Each drone motor stands on a hollow mount that holds its speed controller. This part covers the mount and carries the motor.

Datum: the rotor's axis; x points outward along the arm, y across it.

- The mount's rim runs from x −45 to 24 and y −21 to 21. Four M3 screws come up through it at x −40 and 19, y ±16. They must be tightened from below.
- The motor's foot is 42 mm across, with four M3 threads on a 30 mm circle at 45 degrees. A 58 mm flange overhangs it, 4 mm up.
- A clip, 11 mm across, and the shaft's end reach 2.5 mm below the foot.
- A cable plug, 8.7 mm across, passes at x −21.
- Thrust is 49 N upward, torque 1.5 N m.
- Outdoors; 1,200 a year.

All the interfaces lie in one plane, so a flat laser-cut plate does the job. It is 69 × 42 mm, matching the mount's rim, with 2 mm corners.

The screws come from below and need threads above. 2 mm of 5052-H32 is ductile enough for pressed-in clinch nuts, so the plate has four 4.2 mm holes for them. The nuts are 6.3 mm across and 1.5 mm high. They clear the motor's foot by 0.7 mm and fit under its flange.

A 16 mm hole in the middle gives the shaft's clip room all round. A 9 mm hole at x −21 passes the cable plug, and four 3.4 mm holes take the motor's screws.

As a beam on its end screws only, the plate bends with 49 N × 40 × 19 / 59 = 630 N mm at the motor. Beside the middle hole 26 mm of width remains, which gives 36 MPa. The motor's foot, screwed on, lowers that further.

CAD program (build123d, mm):

```python
"""Motor plate."""

from math import cos, radians, sin
from build123d import *

M3_CLEAR = 3.4
PLATE_T = 2
MOUNT_IN = -45
MOUNT_OUT = 24
MOUNT_W = 42
MOUNT_SCREWS = [(x, y) for x in (MOUNT_IN + 5, MOUNT_OUT - 5) for y in (-16, 16)]
CLINCH_HOLE = 4.2
BASE_CIRCLE = 30
BASE_VENT, BASE_VENT_R = 9, 21
CUT = Mode.SUBTRACT


def polar(r, degrees):
    return r * cos(radians(degrees)), r * sin(radians(degrees))


def ring(circle, count, start=0):
    return [polar(circle / 2, start + 360 * k / count) for k in range(count)]


BASE_HOLES = ring(BASE_CIRCLE, 4, 45)

with BuildPart() as plate:
    with BuildSketch():
        with Locations(((MOUNT_OUT + MOUNT_IN) / 2, 0)):
            RectangleRounded(MOUNT_OUT - MOUNT_IN, MOUNT_W, 2)
        Circle(8, mode=CUT)  # room for the shaft's clip
        with Locations((-BASE_VENT_R, 0)):
            Circle(BASE_VENT / 2, mode=CUT)  # for the phase wires
        with Locations(*BASE_HOLES):
            Circle(M3_CLEAR / 2, mode=CUT)
        with Locations(*MOUNT_SCREWS):
            Circle(CLINCH_HOLE / 2, mode=CUT)
    extrude(amount=PLATE_T)

result = plate.part
```
